Each end of a pool cleaner's handle hangs on a slider that moves fore and aft by ±46 mm and can be locked. Please design that slider.

Datum: the handle's pivot line; x from the robot's middle, y along the slide, z up.

- Channel: from the body's wall, which leans by 0.6° (x = 145.7 at the top, 146.0 at the bottom), to a front plate at x = 163, and z −19.2 to 16.2.
- Handle pin: 8 mm, on the datum, with a head 12 mm across and 5.5 mm thick, coned to 4 mm across over its inner 3.5 mm, behind the slider's front. It must swing freely, rock 16° each way in plan and slide in and out by 8 mm.
- Lock button: centred at y = −18, stem 13.4 by 10.7 mm at z = 12, narrowing by 0.6° a side down to its foot at z = −9.3, dropped in from above onto a 5 mm spring, which needs its floor at z = −16.5. Its tongue, 10 mm wide with its underside at z = 8.4, points outward and must stop after 7 mm of downward travel.

Lifting puts 100 N upward on the pin. Wet, gritty; 12,000 a year.

Acetal slides well when wet and keeps its size, and injection moulding gives all the pockets at once. The block is 54 mm long, over three times its depth, so it doesn't jam in the channel.

Three pockets open upward and leave front and back walls of 2.8 mm. The middle one holds the pin's head and gives it 10.8 − 5.5 = 5.3 mm to slide. The pin passes the front wall through an oval hole, 9.4 mm wide and 8.6 high. At 16° an 8 mm pin needs 8 / cos 16° + 2.8 × tan 16° = 9.1 mm, so it rocks freely without much slack in height. The lifting load presses on 8 × 2.8 mm, or 4.5 MPa. A 14 mm hole in the back lets the head in, and then lets it slide on to the body's wall, 13.9 mm behind the front wall: 13.9 − 5.5 = 8.4 mm in all, for the 8 mm needed.

The button's pocket is 13.9 mm wide at the top and narrows like the stem, which keeps 0.27 mm of play when pressed. A 10.7 mm notch in the front lets its tongue out, and the notch's floor at z = 1.4 stops it after exactly 7 mm.

The part in FreeCAD (millimetres):

```python
"""Handle slider."""

import math
import FreeCAD as App
import Part
from FreeCAD import Vector

DRAFT = 0.6  # degrees
PIVOT_Z = 173
PIN_D = 8
PIN_HEAD_D = 12
SLIDER_L, SLIDER_LOW, SLIDER_TOP, SLIDER_X = 54, -19, 16, 162.7
BUTTON_W = 10
BUTTON_TOP = 12
BUTTON_T = 3.6
BUTTON_Y = 18
BUTTON_TRAVEL = 7
STEM_W = 13.4
STEM_PLAY = 0.5
BODY_X = 147.5
BODY_Z = 15


def slope(degrees):
    return math.tan(math.radians(degrees))


def rectangle(centre, width, height, radius):
    """The outline of a level rectangle, with rounded corners if radius is not 0."""
    x, y = width / 2 - radius, height / 2 - radius
    corners = [centre + Vector(*p) for p in ((x, y, 0), (-x, y, 0), (-x, -y, 0), (x, -y, 0))]
    if not radius:
        return Part.makePolygon(corners + corners[:1])
    arcs = [Part.makeCircle(radius, p, Vector(0, 0, 1), 90 * i, 90 * (i + 1)) for i, p in enumerate(corners)]
    edges = []
    for i, arc in enumerate(arcs):
        last = arcs[i - 1]
        edges += [Part.makeLine(last.valueAt(last.LastParameter), arc.valueAt(arc.FirstParameter)), arc]
    return Part.Wire(edges)


def pad(centre, width, height, radius, length, draft=DRAFT):
    """A rounded rectangle, centred on the point, that narrows away from it (widens, if draft is negative)."""
    sections = []
    for way, inset in ((0, 0), (length, abs(length) * slope(draft))):
        corner = max(radius - inset, 0.3) if radius else 0
        sections.append(rectangle(centre + Vector(0, 0, way), width - 2 * inset, height - 2 * inset, corner))
    return Part.makeLoft(sections, True, True)


def wall_x(z):
    """The outside of the body's side wall; here z counts from the floor, and the pivot line is at PIVOT_Z."""
    return BODY_X - (z - BODY_Z) * slope(DRAFT)


SLIDER_BACK = wall_x(PIVOT_Z + SLIDER_TOP) + 0.25
SLIDER_MID = (SLIDER_BACK + SLIDER_X) / 2
POCKET_X = SLIDER_X - SLIDER_BACK - 5.6  # the slider's pockets, from back to front


def button_notch():
    return pad(Vector(SLIDER_X - 1, -BUTTON_Y, SLIDER_TOP), 6, BUTTON_W + 0.7, 0, BUTTON_TOP - BUTTON_T - BUTTON_TRAVEL - SLIDER_TOP)


def pin_way(back):
    """The pin goes in from the back; its hole is oval, so that it can rock 16 degrees each way."""
    head = Part.makeCylinder((PIN_HEAD_D + 2) / 2, SLIDER_MID - back, Vector(back, 0, 0), Vector(1, 0, 0))
    width, r = PIN_D + 1.4, (PIN_D + 0.6) / 2
    y = width / 2 - r
    a, b = Vector(SLIDER_MID, -y, -r), Vector(SLIDER_MID, y, -r)
    c, d = Vector(SLIDER_MID, y, r), Vector(SLIDER_MID, -y, r)
    slot = Part.Wire([
        Part.makeLine(a, b),
        Part.Arc(b, Vector(SLIDER_MID, width / 2, 0), c).toShape(),
        Part.makeLine(c, d),
        Part.Arc(d, Vector(SLIDER_MID, -width / 2, 0), a).toShape(),
    ])
    return head.fuse(Part.Face(slot).extrude(Vector(SLIDER_X + 1 - SLIDER_MID, 0, 0)))


depth, height, floor = SLIDER_X - SLIDER_BACK, SLIDER_TOP - SLIDER_LOW, SLIDER_LOW + 2.5
slider = pad(Vector(SLIDER_MID, 0, SLIDER_TOP), depth, SLIDER_L, 1.5, -height)
for y, width in ((-BUTTON_Y, STEM_W + STEM_PLAY), (0, 2 * BUTTON_Y - STEM_W - 4), (BUTTON_Y, STEM_W + STEM_PLAY)):
    slider = slider.cut(pad(Vector(SLIDER_MID, y, SLIDER_TOP), POCKET_X, width, 0.6, floor - SLIDER_TOP))
slider = slider.cut(button_notch()).cut(pin_way(SLIDER_BACK - 1))

result = slider
Part.show(result)
```
